At the end of a small loader's lift arm, this piece joins the arm's two side plates and houses the pivot on which the bucket tilts; 40 a year. Measured from the arm's middle, the side plates stand from 58 to 70 mm on each side, have round ends of 45 mm radius about the pivot and will be cut to suit this piece, while the bucket carrier's cheeks begin at 82 mm. A 30 mm pin runs in two bronze bushes, 36 mm outside and 35 mm long with a thrust flange 2.5 mm thick and 48 mm across; one bush can see about 50 kN when a bucket corner strikes a wall, and crews grease the joint through an M8 × 1 nipple, often covered in wet grit.

Fifty kilonewtons on 30 × 35 mm of bush is 48 MPa, which bronze bears only if both bushes are in line. So one continuous tube holds them, turned from S355 that welds well to the arm, and the seats are line bored after welding has pulled it about. A tube turned to the finished 36 mm would leave nothing to bore, so it is turned to 33 mm, as the model shows it. That leaves 1.5 mm a side, and the bore is brought to 36 mm once the arm is welded.

The outside is 55 mm. That leaves 9.5 mm of wall round the 36 mm seats, enough for the nipple's thread, and a 17 mm ring of side plate around the tube. The length is 158 mm: 164 mm between the carrier's cheeks, less two flanges and 0.5 mm of play at each end. The tube therefore stands 9 mm proud of each side plate, room for a fillet weld all round.

One nipple hole in the middle feeds both bushes through the space between them. Chamfers of 0.8 mm, cut after the line boring, lead the bushes in.

The model, in CadQuery:

```python
"""Tip tube."""

import cadquery as cq

TIP_TUBE_D = 55
TIP_HALF = 79
BORE_STOCK = 1.5  # a side, for line boring the seats and chamfering them once the arm is welded
ROOT_PIN = 35
TIP_PIN = 30
HINGE_PIN = 25
BUSHES = {"root": (ROOT_PIN, 42, 40, 52), "tip": (TIP_PIN, 36, 35, 48), "hinge": (HINGE_PIN, 31, 25, 42)}  # bore, seat, length in it, flange

outside = TIP_TUBE_D
half = TIP_HALF
bush = "tip"

seat = BUSHES[bush][1]
tube = (
    cq.Workplane("XY")
    .cylinder(2 * half, outside / 2)
    .faces("|Z")
    .edges()
    .chamfer(1)
    .faces(">Z")
    .workplane(origin=(0, 0, half))
    .hole(seat - 2 * BORE_STOCK)
)
tube = tube.cut(cq.Workplane("YZ").circle(4).extrude(outside))  # M8 x 1

result = tube
```
